Cover the back of a small cryogenic stage so that its wires stay in their ducts. Seen from the front, with the axis as datum and y up, the housing has a rear channel 9 mm wide and 1.5 mm deep, from y 15 to -15. Two M1.6 screws, with heads 3.2 mm across and 0.8 mm high, sit at y 13.3 and -10.5 on seats 0.4 mm above the channel's floor. Heads may not stand out of the channel.

Wires of 0.55 mm lie in two ducts, from 3.5 to 5 mm on either side, cut into the floor and the channel's walls. The right one's rounded top end is centred at y 10.3, the left one's at y 4.95; from y -5 to -11 the leads are potted. The leads reach the ducts through round wells, 3.4 mm across and open to the rear, centred 2.5 mm to the right at y 10.3 and 4 mm to the left at y 4.2. A light path of at least 5 mm stays open. Neighbours bolt against the top face. Vacuum, 30 T; 300 a year.

Depth is the tight limit: 1.5 mm less the 0.4 mm seats and 0.8 mm heads leaves 0.3 mm. Beryllium copper strip of that thickness is stiff, springy and non-magnetic. It is laser cut flat and needs no tool. The fume holds beryllium, which harms the lungs, so the cutter must extract and filter it.

The strip is 8 mm wide and 27 mm long, and its top end stays 0.1 mm below the neighbour's face. That width does not cover the ducts, so a wing on each side reaches out to 4.8 mm, 0.2 mm short of the duct's outer wall. The right wing runs up to y 10.3 and the left to 4.95; both stop at -8, over the potting. The strip lies 0.4 mm above the floor, less than a wire's thickness, so no wire slips out along the wings.

At their top ends the wings alone are not enough. The left well reaches 5.7 mm from the middle and up to y 5.9, so its wing alone leaves 0.9 mm open beside it and 0.95 mm above it; the right duct's rounded end reaches 0.75 mm above its wing. A wire passes through either, so two round ears close them, 3 mm across at x -4, y 4.2 and 1.1 mm across at x 4.25, y 10.3. Each ends 0.2 mm short of the wall.

A 6.2 mm hole clears the light and, between the wings' edges, leaves 1.7 mm on each side. The screw holes are 1.7 mm.

The model, in FreeCAD:

```python
"""Rear strip."""

import FreeCAD as App
import Part
from FreeCAD import Vector

HEIGHT = 30
M16 = 1.6
M16_CLEAR = 1.7
CHANNEL_W = 9
GROOVE_W = 1
DUCT_W = 1.5                                # the right duct, for the sensor leads, widens a groove along the channel's wall; the left one takes the drive leads
LIGHT_D = 6.2
SENSOR_PASSAGE, DRIVE_PASSAGE = (2.5, 10.3), (-4, 4.2)      # x and y of the wells through which the leads come
STRIP_SCREW = dict(d=M16, length=3.5, head_d=3.2, head_h=0.8, slot_w=0.4, slot_h=0.35)
STRIP_W, STRIP_T, STRIP_R = 8, 0.3, 1
STRIP_L = 27
WING_W, WING_R = 4.8, 0.3                   # from the middle: a wing runs along each duct down to its potting
WELL_D, EAR_GAP = 3.4, 0.2                  # round ears close the left well and the right duct's end, so far short of the wall
STRIP_TOP = HEIGHT / 2 - 0.1                # below the mounting face
STRIP_END = STRIP_SCREW["head_d"] / 2
ANCHOR_Y = -8
GROOVE_X = (CHANNEL_W - GROOVE_W) / 2
DUCT_X = GROOVE_X + (DUCT_W - GROOVE_W) / 2
DUCTS = [(DUCT_X, SENSOR_PASSAGE[1]), (-DUCT_X, DRIVE_PASSAGE[1] + DUCT_W / 2)]     # their upper ends
EARS = [(*DRIVE_PASSAGE, WELL_D / 2 - EAR_GAP), (*DUCTS[0], DUCT_W / 2 - EAR_GAP)]      # x, y and radius
STRIP_HOLES = [(0, STRIP_TOP - STRIP_END), (0, STRIP_TOP - STRIP_L + STRIP_END)]


def upright_edges(shape):
    return [e for e in shape.Edges if e.BoundBox.ZLength > STRIP_T / 2]


strip = Part.makeBox(STRIP_W, STRIP_L, STRIP_T, Vector(-STRIP_W / 2, STRIP_TOP - STRIP_L, 0))
strip = strip.makeFillet(STRIP_R, upright_edges(strip))

wings = []
for x, y in DUCTS:
    corner = Vector(0 if x > 0 else -WING_W, ANCHOR_Y, 0)
    wings.append(Part.makeBox(WING_W, y - ANCHOR_Y, STRIP_T, corner))
ears = [Part.makeCylinder(r, STRIP_T, Vector(x, y, 0)) for x, y, r in EARS]
strip = strip.multiFuse(wings + ears).removeSplitter()

wing_corners = [e for e in upright_edges(strip)
                if ANCHOR_Y - WING_R < e.CenterOfMass.y < SENSOR_PASSAGE[1] + DUCT_W / 2
                and abs(e.CenterOfMass.y - SENSOR_PASSAGE[1]) > EAR_GAP]        # the right wing runs smoothly into its ear
strip = strip.makeFillet(WING_R, wing_corners)

strip = strip.cut(Part.makeCylinder(LIGHT_D / 2, STRIP_T))
for x, y in STRIP_HOLES:
    strip = strip.cut(Part.makeCylinder(M16_CLEAR / 2, STRIP_T, Vector(x, y, 0)))

result = strip
Part.show(result)
```
